The free end of a ball screw is steadied inside a hollow steel rod that slides past it at 60 mm/s. On the screw's end sits a ball bearing, 16 mm outside and 5 mm wide, and this part is its link to the rod's 22.2 mm bore. Measured from the bearing's rear face, the 16 mm screw body begins 2.5 mm behind; in front of the bearing is a retaining clip, 12 mm across and 0.7 mm thick. The part goes on from the front, by hand, after the clip, and must not press the bearing hard. It carries a few newtons from the screw's weight, in grease and dry air, and 500 are needed a year.

Acetal slides on steel with little wear and is soft enough to snap over a bearing. The sleeve is turned and bored in one chucking, parted off and slit.

It is 21.9 mm outside, which leaves 0.16 mm a side in the rod. The bearing sits in a 15.92 mm seat, 5.1 mm wide, with a light grip. A lip with a 14 mm bore stops it in front and clears the clip by 1 mm a side. At the rear, a barb of 15.4 mm hooks behind the outer ring. Its ramp opens to 16.4 mm, so it finds the 16 mm ring and spreads by itself.

The 2 mm slit lets it open by hand. To come off, it must spread 0.6 mm in diameter; the rod's bore allows about 0.3 mm, so it cannot come off in use.

At 8.5 mm long, it ends 1 mm in front of the screw's body.

The part in build123d (millimetres):

```python
"""Tip sleeve. Its lip's front face lies on z = 0 and z points rearward, so the bearing's rear face is at z = 7."""

from build123d import *

LEAD_IN = 0.5
TIP_BEARING = (8, 16, 5)  # 688
SLEEVE_D, SLEEVE_L, SLEEVE_LIP, SLEEVE_LIP_D, SLEEVE_GRIP = 21.9, 8.5, 2, 14, 0.08
SLEEVE_SEAT_W, BARB_D, BARB_RAMP = 5.1, 15.4, 1  # it snaps over the bearing, barb first, once the clip is on
SLEEVE_GAP = 2  # slit, so that it opens by hand; the rod's bore then keeps it shut


def half_section(*points):
    """The face that a round piece is revolved from, through (diameter, z) points."""
    with BuildSketch(Plane.XZ) as sketch:
        Polygon(*[(d / 2, z) for d, z in points], align=None)
    return sketch.sketch


def rims(part, z, *diameters):
    """The circular edges of those diameters that lie at z."""
    return [e for e in part.edges().filter_by(GeomType.CIRCLE)
            if abs(e.arc_center.Z - z) < 1e-6 and abs(e.normal().Z) > 0.99 and any(abs(2 * e.radius - d) < 1e-6 for d in diameters)]


seat, barb = TIP_BEARING[1] - SLEEVE_GRIP, SLEEVE_LIP + SLEEVE_SEAT_W
with BuildPart() as sleeve:
    revolve(half_section((SLEEVE_LIP_D, 0), (SLEEVE_D, 0), (SLEEVE_D, SLEEVE_L), (BARB_D + 2 * LEAD_IN, SLEEVE_L), (BARB_D, SLEEVE_L - BARB_RAMP),
                         (BARB_D, barb), (seat, barb), (seat, SLEEVE_LIP), (SLEEVE_LIP_D, SLEEVE_LIP)), Axis.Z)
    chamfer(rims(sleeve, 0, SLEEVE_D) + rims(sleeve, SLEEVE_L, SLEEVE_D), LEAD_IN)
    Box(SLEEVE_GAP, SLEEVE_D, SLEEVE_L, align=(Align.CENTER, Align.MAX, Align.MIN), mode=Mode.SUBTRACT)

result = sleeve.part
```
